Three of these gears run in each wheel drive of an outdoor robot, between a driven sun and a fixed ring.

- Sun: 18 teeth, module 1, pressure angle 20 degrees. Ring: 72 internal teeth. Gear centres lie 22.5 mm from the sun's axis.
- Each gear turns on a drawn-cup needle bearing, 12 mm outside and 8 mm wide, pressed into it.
- Room along the pin: 12 mm, shared with two thrust washers 1 mm thick. The gear must keep some end float.
- Peak torque is 5 N m on the sun, shared by three gears, in both directions of travel.
- Greased, in a sealed housing.
- Yearly need: 300.

Ring and sun fix the tooth count: (72 − 18)/2 = 27, module 1. Each mesh carries 5/(3 × 0.009) = 185 N at peak. Bending is mild, about 55 MPa, but contact against the small sun is near 190 × 2.5 × √(185/(18 × 9.6) × 2.5/1.5) = 635 MPa. That calls for hard flanks, so the gear is hobbed from 16MnCr5 and case hardened.

The width is 9.6 mm: with two washers it leaves 0.4 mm of float in the 12 mm available. It also lets the 8 mm bearing sit 0.8 mm below each face, clear of the washers. The bore is 11.97 mm for a press fit, ground after hardening because heat treatment moves it. One end has a 0.4 mm chamfer to lead the bearing in. Teeth are 0.06 mm thinner than nominal for backlash. Over 6 mm of metal remains between bore and tooth root, so there is no need for a separate hub.

The model, in CadQuery:

```python
"""Planet gear."""

import math
import cadquery as cq

MODULE = 1
PLANET = 27
BACKLASH = 0.06
PLANET_W = 9.6
PLANET_BORE = 11.97
SIDES = (1, -1)


def polar(r, degrees):
    return r * math.cos(math.radians(degrees)), r * math.sin(math.radians(degrees))


def curved(*runs):
    """A closed wire whose runs of points are splines, joined by straight lines."""
    sketch = cq.Workplane("XY").moveTo(*runs[0][0])
    for run, following in zip(runs, [*runs[1:], runs[0]]):
        sketch = sketch.spline(run[1:], includeCurrent=True).lineTo(*following[0])
    return sketch.close()


def gear_outline(teeth, addendum=1, dedendum=1.25, thinning=BACKLASH):
    """Involute teeth of 20 degrees as runs of points, one a flank, with a tooth on +x."""
    pitch = MODULE * teeth / 2
    base, root, tip = pitch * math.cos(math.radians(20)), pitch - dedendum * MODULE, pitch + addendum * MODULE
    roll = lambda r: math.tan(a := math.acos(min(base / r, 1))) - a
    half = lambda r: math.degrees((math.pi * MODULE / 2 - thinning) / (2 * pitch) + roll(pitch) - roll(r))
    radii = [root + (tip - root) * k / 4 for k in range(5)]
    return [[polar(r, 360 * k / teeth - s * half(r)) for r in radii[::s]] for k in range(teeth) for s in SIDES]


gear = (
    curved(*gear_outline(PLANET))
    .extrude(PLANET_W)
    .faces(">Z")
    .workplane(origin=(0, 0, PLANET_W))
    .hole(PLANET_BORE)
    .faces(">Z")
    .edges("%CIRCLE")
    .chamfer(0.4)
)

result = gear
```
